One pivot pin is wanted for thirteen joints in a circuit-breaker mechanism, 19,500 a year. Each joint has square-edged holes of 10 to 10.2 mm and measures 36.8 mm over its outer cheeks; one of the hardest worked has two 5 mm cheeks with a 26 mm wide rod eye between them that pushes with 2,400 N, and in another a 16 mm wide cam roller spins on the pin. The pin has to go in from one side and stay there through 10,000 operations, with a little end play, and in the tightest joint a rotating sprocket passes 5.8 mm from the outer face of one cheek.

At 19,500 a year a headed pin is cheapest when it is cold-headed. The head stops it on one side, so each joint needs only one clip. The head is 14 mm across and 3 mm high, which keeps it clear of the sprocket.

Head and clip stand 37.7 mm apart, 0.9 mm more than the cheeks. Where the pin bears on the side of its hole, the 0.5 mm fillet under the head meets the hole's square edge and holds the cheek 0.5 mm off the head, which leaves 0.4 mm of end play; at 37.2 mm the joint would be 0.1 mm too tight. Even with all 0.9 mm on the head's side, 1.9 mm is left between head and sprocket. The clip's groove is rolled to 8 mm in diameter. It lies outside the cheeks, where the pin is not bent. Beyond it a short chamfered tail helps the pin through the holes.

The shank is 9.95 mm. With half the load in each cheek and the rod's push spread over 26 mm, the moment in the middle is 1,200 N x (15.9 - 6.5) mm = 11.3 N m, which gives about 117 MPa. The surface matters more than this stress, because levers rock and a roller spins directly on it. So the steel is 16MnCr5, case-hardened and then ground centreless.

The part in OpenSCAD (millimetres):

```openscad
// Long pin.

$fn = 96;

RUN = 0.05;
PLAY = 0.2;  // end play between neighbours on a pin
CLIP = 8;  // DIN 6799: groove
CLIP_T = 1;  // thickness
PIN_D = 10;
ARM_T = 16;
LINK_T = 5;
PIN_HEAD_D = 14;
PIN_HEAD_H = 3;
HEAD_FILLET = 0.5;  // under the head; it can hold a square-edged cheek this far off
PIN_TAIL = 3.5;
LINK_X = ARM_T / 2 + PLAY + LINK_T / 2;
CHEEK_X = LINK_X + LINK_T + PLAY;
LONG_GRIP = 2 * (CHEEK_X + PLAY) + LINK_T;

grip = LONG_GRIP + HEAD_FILLET;  // from head to clip
d = PIN_D - RUN;
lead = 1;

// Points on an arc about c, from angle a to angle b.
function arc(c, r, a, b, n = $fn / 4) =
    [for (i = [0:n]) c + r * [cos(a + (b - a) * i / n), sin(a + (b - a) * i / n)]];

// Half section of a chamfered shaft with a DIN 6799 groove that begins at s.
function shaft(d, start, s) =
    let (a = s - 0.025, b = s + CLIP_T + 0.025)
    [
        [0, start], [d / 2 - lead, start], [d / 2, start + lead],
        [d / 2, a], [CLIP / 2, a], [CLIP / 2, b], [d / 2, b]
    ];

// Half section of the head, with a fillet under it and rounded rims.
function head() = concat(
    arc([d / 2 + HEAD_FILLET, -HEAD_FILLET], HEAD_FILLET, 180, 90),
    arc([PIN_HEAD_D / 2 - 0.3, 0.3], 0.3, -90, 0),
    arc([PIN_HEAD_D / 2 - 0.8, PIN_HEAD_H - 0.8], 0.8, 0, 90),
    [[0, PIN_HEAD_H]]
);

rotate_extrude()
    polygon(concat(shaft(d, -grip - PIN_TAIL, -grip - CLIP_T), head()));
```
